- A router head has a 150 mm extraction hose between its moving brush hood and a fixed dust manifold. This part holds the hose at either end; one design serves both.
- Hood end: a 12 mm aluminium plate with a 150.1 mm through hole. Nothing may stand below the plate.
- Manifold end: a 2 mm steel sheet with a 146 mm hole. The part butts against its underside, on the same axis.
- The hose needs at least 35 mm of straight seat.
- Load: 0.03 bar suction, and the tug of a hose that stretches as the head moves.
- Air carries chips and fine dust.
- 120 a year.

A plain ring of tube suits both ends, so there is one piece to stock. It is cut from 150 x 2 mm stainless tube, which needs no paint where the hose rubs.

The length is 52 mm. At the hood, 12 mm sits in the plate and ends flush with its underside, and 40 mm stands above for the hose. The 0.1 mm difference in diameter is too little for tube as it is bought: that may be 0.5% out, or 0.75 mm either way, and many a ring would not enter. So the plate's designer is asked to open its hole from 150.1 to 151 mm, which the largest ring, at 150.75 mm, still enters; the ring itself stays plain. A gap-filling epoxy then takes up the 0.1 to 0.9 mm all round.

At the manifold the tube's end is welded to the sheet. The 2 mm wall gives a bore of 146 mm, the same as the hole there, so chips meet no step.

There is no bead or flange; a hose clamp provides the grip.

At the hood the adhesive insulates the ring, and without an earth passing dust can charge it until it sparks, which can light fine dust. So the hose is one with a wire helix, bared at both ends and folded in against the rings under the clamps. That joins the hood's ring to the one welded to the manifold. The manifold's designer is asked to keep paint off that ring, and to run an earth wire from bare metal on the manifold to the head's earthed frame.

CAD program (CadQuery, mm):

```python
"""Hood spigot."""

import cadquery as cq

HOOD_T = 12
MAIN_HOSE_D = 150
SPIGOT_L = 40
WALL = 2

# tube as bought; the hood plate's hole is to be 151, filled with epoxy
result = (
    cq.Workplane("XY")
    .workplane(offset=-HOOD_T)
    .circle(MAIN_HOSE_D / 2)
    .circle(MAIN_HOSE_D / 2 - WALL)
    .extrude(HOOD_T + SPIGOT_L)
)
```
